The electronics bay of a small quadcopter needs a wall round it, and the landing load needs a way past the circuit board inside. Take the deck it stands on as z = 0, with the middle of the four rotors as origin and x aft.

Standoffs of 5 mm diameter rise at (-28, 0), (0, ±34) and (36, 0) to a frame plate at z = 18.5. A hard landing pushes up to 102 N from deck to frame beside one standoff. The board's underside is at z = 9.9; it is cut away to a 5.3 mm radius round each standoff. From z = 13.5 up to the frame, an antenna holder's ring of 7.5 mm bore surrounds the rear standoff. Propellers of 38.1 mm radius turn at (±45, ±45), up to about z = 3.5, and should draw cooling air out of the bay. Two 1.13 mm coaxial leads leave about 5 mm above the deck, at y = ±5 to 6, either side of the rear standoff. Yearly need: 3,000.

Two jobs share one nylon moulding: a thin wall and four load-bearing sleeves.

The sleeves are 7.6 mm across at the foot and run the full 18.5 mm to the frame. Inside and outside both taper by 0.6 degrees, so the wall stays 0.95 mm thick. The bore closes from 5.7 to 5.3 mm, still clear of the standoff. Outside, the rear sleeve is down to 7.3 mm where it enters the antenna holder's 7.5 mm ring. At the thin end 102 N over 18.7 mm² is 5.5 MPa.

Between the sleeves the wall follows four arcs of 42 mm radius about the rotors, 3.9 mm outside the blade tips. It is 1.3 mm thick and stops at 8.5 mm, 1.4 mm under the board. Three slots of 2.5 x 5.5 mm face each rotor, which draws the air out. They are open at the top, so the mould forms them without slides. Two notches, down to 3.5 mm above the deck, pass the coaxial leads.

The model, in CadQuery:

```python
"""Bay wall. The wall round the electronics, with a sleeve on each standoff; the sleeves reach the frame, and carry the landing load up to it."""

from math import radians, sqrt, tan
import cadquery as cq

ROTOR_XY = 45                                   # the rotors stand on a 90 mm square
ROTORS = {"front left": (-ROTOR_XY, -ROTOR_XY), "rear left": (ROTOR_XY, -ROTOR_XY),
          "rear right": (ROTOR_XY, ROTOR_XY), "front right": (-ROTOR_XY, ROTOR_XY)}
ROTOR_REACH = ROTOR_XY * sqrt(2)
DRAFT = 1
SLOPE = tan(radians(DRAFT))
SHUT_OFF = 4                                    # the lean of edges along which a mould's halves shut on each other
SHUT_SLOPE = tan(radians(SHUT_OFF))
FOOT_H = 5                                      # from the floor to the underside of the moulding that carries the deck
GUARD_H = 9
GUARD_TOP = FOOT_H + GUARD_H                    # the deck's height above the floor; the part itself starts at z = 0 on the deck
PLATE_T = 1.5
COVER_TOP = FOOT_H + PLATE_T                    # the standoffs start here, on a plate below the deck
STANDOFF_L = 26
FRAME_Z = COVER_TOP + STANDOFF_L
FRONT_POST, REAR_POST, SIDE_POST = -28, 36, 34
STANDOFFS = [(FRONT_POST, 0), (0, -SIDE_POST), (REAR_POST, 0), (0, SIDE_POST)]
BAY_R, BAY_WALL, BAY_H, BAY_NOTCH, BAY_ROOT = 42, 1.3, 8.5, 5, 0.6
NOTCH_X, NOTCH_Y = (REAR_POST - 9, REAR_POST - 1.5), (3.9, 9.7)      # the floor of the coaxial leads' notches
BAY_VENT, BAY_VENT_PITCH = (2.5, 5.5), 4.5      # three slots towards each rotor
SLEEVE_D, SLEEVE_BORE, SLEEVE_DRAFT, SLEEVE_H = 7.6, 5.7, 0.6, FRAME_Z - GUARD_TOP


def cones(d, height, draft):
    """A boss or hole of diameter d on each standoff, narrowing upwards."""
    cone = cq.Solid.makeCone(d / 2, d / 2 - height * tan(radians(draft)), height)
    return cq.Workplane("XY").pushPoints(STANDOFFS).eachpoint(lambda loc: cone.moved(loc))


def between_rings(radius, x0, x1, y0, y1):
    """What is left of a rectangle outside four circles about the rotors."""
    return (
        cq.Sketch()
        .push([((x0 + x1) / 2, (y0 + y1) / 2)])
        .rect(x1 - x0, y1 - y0)
        .reset()
        .push(list(ROTORS.values()))
        .circle(radius, mode="s")
        .reset()
    )


def bay_plan(inset=0.0):
    reach = SLEEVE_D / 2 - BAY_WALL + 0.1 + inset
    return between_rings(BAY_R + inset, FRONT_POST + reach, REAR_POST - reach, reach - SIDE_POST, SIDE_POST - reach)


def bay_solid(inset, height):
    top = bay_plan(inset + height * SLOPE).moved(cq.Location(cq.Vector(0, 0, height)))
    return cq.Workplane("XY").placeSketch(bay_plan(inset), top).loft(ruled=True)


def bay_vents():
    """The rotors draw the bay's air out through these slots."""
    width, depth = BAY_VENT
    lean = 3 * depth * SLOPE
    x0, x1 = ROTOR_REACH - BAY_R - BAY_WALL - 1, ROTOR_REACH - BAY_R + 1.5
    slot = (
        cq.Workplane("YZ", origin=(x0, 0, 0))
        .polyline([(-width / 2 - lean, BAY_H), (-width / 2, BAY_H - depth), (width / 2, BAY_H - depth), (width / 2 + lean, BAY_H)])
        .close()
        .extrude(x1 - x0)
        .edges("|X")
        .edges("<Z")
        .fillet(0.8)
    )
    vents = cq.Workplane("XY")
    for angle in (45, 135, 225, 315):
        for y in (-BAY_VENT_PITCH, 0, BAY_VENT_PITCH):
            vents = vents.add(slot.translate((0, y, 0)).rotate((0, 0, 0), (0, 0, 1), angle))
    return vents


def bay_notches():
    """Ways for the two coaxial leads, either side of the rear sleeve."""
    (front, rear), (inner, outer) = NOTCH_X, NOTCH_Y
    floor, lean = BAY_H - BAY_NOTCH, BAY_NOTCH * SHUT_SLOPE
    side = (
        cq.Workplane("XZ")
        .polyline([(front - 1, BAY_H), (front, floor), (rear, floor), (rear, BAY_H)])
        .close()
        .extrude(outer, both=True)
    )
    return (
        cq.Workplane("YZ", origin=(front - 1, 0, 0))
        .polyline([(inner - lean, BAY_H), (inner, floor), (outer, floor), (outer, BAY_H)])
        .close()
        .extrude(rear - front + 1)
        .intersect(side)
        .mirror("XZ", (0, 0, 0), union=True)
    )


def upright(edge):
    """Edges that run the full height of the bay's wall, and no further."""
    return BAY_H - 0.1 < edge.BoundingBox().zlen < BAY_H + 0.5


room = bay_solid(BAY_WALL, BAY_H).edges().filter(upright).fillet(BAY_ROOT)

result = (
    bay_solid(0, BAY_H)
    .union(cones(SLEEVE_D, SLEEVE_H, SLEEVE_DRAFT))
    .edges()
    .filter(upright)
    .fillet(BAY_ROOT)
    .cut(room)
    .cut(cones(SLEEVE_BORE, SLEEVE_H, SLEEVE_DRAFT))
    .cut(bay_vents())
    .cut(bay_notches())
)
```
